A pump motor hangs under the roof of a sealed plastic box, and its shaft leaves upward into pool water. This part carries the shaft seal and closes the opening. Datum: top of the roof pad, which is 4.5 mm thick.

- Motor, against the pad's underside: 8 mm shaft, pilot 22 mm in diameter and 2 mm high, four M4 threads on a 36 mm circle.
- Pad: bore of 26.3 mm, and an O-ring 45 x 2 in a groove from 44.3 to 49.7 mm diameter.
- Lip seal: 8 x 19 x 7 mm.
- Above: the impeller at 18.5 mm, and four guide blades from 31 mm radius.

The shaft runs at 2,800 rpm, under 2.5 m of water. The motor sheds about 17 W, and the box has few ways to lose it. 20,000 a year.

A lip seal at 2,800 rpm lives only if it is concentric with the shaft. The box's bore is loose, so this part takes its position from the motor: a recess of 22.06 mm fits the pilot with 0.06 mm of play, and a 19 mm bore above holds the seal.

Turning gives round, true bores. Stainless 316 stands pool water and, unlike plastic, leads some of the motor's heat out to it.

The flange is 54 mm across and 4 mm thick. It covers the O-ring's groove and clears the guide blades. A 26 mm hub, 9 mm high, gives the seal its full 7 mm and ends well below the impeller.

The spigot is 4.4 mm long in a pad of 4.5 mm, so the screws clamp the pad and never the spigot against the motor. Four 4.5 mm holes take the screws. They lie inside the O-ring, and so need sealing washers. Edges have 0.5 mm chamfers, which also lead the seal in.

The part in build123d (millimetres):

```python
"""Seal flange."""

import math
from functools import cache
from build123d import *

CLEAR = {2.9: 3.3, 3: 3.4, 3.5: 4, 4: 4.5, 4.2: 4.7}
PAD_T = 4.5
MOTOR_PILOT = 22
MOTOR_PCD = 36
FLANGE_D, FLANGE_T, FLANGE_HUB, FLANGE_EDGE, HUB_D, SHAFT_HOLE = 54, 4, 9, 0.5, 26, 9
SPIGOT_D, SPIGOT_L, PILOT_SEAT, PILOT_SEAT_Z = 26, PAD_T - 0.1, MOTOR_PILOT + 0.06, 2
SEAL_D = 19
SEAL_W = 7
Z = Vector(0, 0, 1)
CUT = Mode.SUBTRACT


def tan(degrees):
    return math.tan(math.radians(degrees))


def polar(r, degrees):
    return r * math.cos(math.radians(degrees)), r * math.sin(math.radians(degrees))


def rod(at, way, d, length, draft=0.0):
    """A boss, pin or hole: d at its start, narrowing by the draft."""
    plane = Plane(at, z_dir=way)
    if draft:
        return Solid.make_cone(d / 2, d / 2 - length * tan(draft), length, plane)
    return Solid.make_cylinder(d / 2, length, plane)


MOTOR_HOLES = [polar(MOTOR_PCD / 2, 45 + 90 * k) for k in range(4)]


@cache
def make_seal_flange():
    rim = lambda d, z: [e for e in p.edges().filter_by(GeomType.CIRCLE) if abs(e.radius - d / 2) + abs(e.arc_center.Z - z) < 0.01]
    with BuildPart() as p:
        add([rod((0, 0, 0), Z, FLANGE_D, FLANGE_T), rod((0, 0, 0), Z, HUB_D, FLANGE_HUB), rod((0, 0, 0), -Z, SPIGOT_D, SPIGOT_L)])
        with Locations((0, 0, FLANGE_HUB)):
            CounterBoreHole(SHAFT_HOLE / 2, SEAL_D / 2, SEAL_W)
        add(rod((0, 0, -PILOT_SEAT_Z), -Z, PILOT_SEAT, SPIGOT_L), mode=CUT)
        chamfer(rim(FLANGE_D, FLANGE_T) + rim(HUB_D, FLANGE_HUB) + rim(SEAL_D, FLANGE_HUB) + rim(SPIGOT_D, -SPIGOT_L), FLANGE_EDGE)
        chamfer(rim(PILOT_SEAT, -SPIGOT_L), 0.3)
        with Locations([(x, y, FLANGE_T) for x, y in MOTOR_HOLES]):
            Hole(CLEAR[4] / 2)
    return p.part


result = make_seal_flange()
```
